Ten cables rise through the bore of a slewing ring into a vehicle. Something must hold the bundle in place there and keep most of the dust out.

- The bore is 100 mm across. A ledge in it, open to 94 mm and chamfered by 0.5, faces up; 31 mm of bore lie above it.
- The bundle's centre is 18 mm to the left of the bore's axis and 8 mm behind it.
- Cables: three of 7 mm, one of 8, three of 6 and three of 2.4.
- They arrive with plugs fitted, and are laid in last.
- Below the part the cables turn with the frame; above it they twist by up to 140° each way, so it must grip without chafing.
- Grease may reach it. 200 a year.

A soft disc grips cables without cutting into them, and NBR stands grease. At 200 a year a mould isn't worth its cost, so the disc is cut by water jet from 10 mm sheet, in one pass with its hole and slit; a laser would char rubber this thick. The thickness gives each cable 10 mm of support.

It is 99 mm across, which leaves 0.5 mm all round for glue and laps the ledge's flat by 2 mm. The cables' sections add up to about 264 mm². A 24 mm hole has 452 mm², so they would fill 58% of it, and that doesn't grip: with six of the thicker cables round the seventh and the three thin ones in the gaps at the rim, the bundle draws together to about 21 mm and would lie 3 mm loose. So the hole is 20 mm across, which squeezes the bundle by 1 mm; how firmly that grips is to be tested. The hole sits at the bundle's centre. The harness's designer is asked to draw the cables together to 21 mm where they pass the disc, as their routes spread over about 24 mm there.

Since the plugs are already on, a slit 1 mm wide runs from the hole to the edge. The disc opens there, takes the cables from the side, and is then held in shape by the glue on its ledge.

The part in CadQuery (millimetres):

```python
"""Diaphragm."""

import cadquery as cq

GLUE_GAP = 0.5
INNER_BORE_R = 50
DIAPHRAGM_T = 10
BUNDLE_AT = (-18, 8)
BUNDLE_R = 10  # squeezes the bundle, which is 21 across
SLIT_W = 1


def diaphragm():
    """A disc with the bundle's hole, and a slit by which the finished harness is laid in."""
    disc = cq.Workplane("XY").circle(INNER_BORE_R - GLUE_GAP).extrude(DIAPHRAGM_T)
    bundle = cq.Workplane("XY").center(*BUNDLE_AT).circle(BUNDLE_R).extrude(DIAPHRAGM_T)
    slit = (
        cq.Workplane("XY")
        .center(*BUNDLE_AT)
        .rect(SLIT_W, INNER_BORE_R, centered=(True, False))
        .extrude(DIAPHRAGM_T)
    )
    return disc.cut(bundle).cut(slit)


result = diaphragm()
```
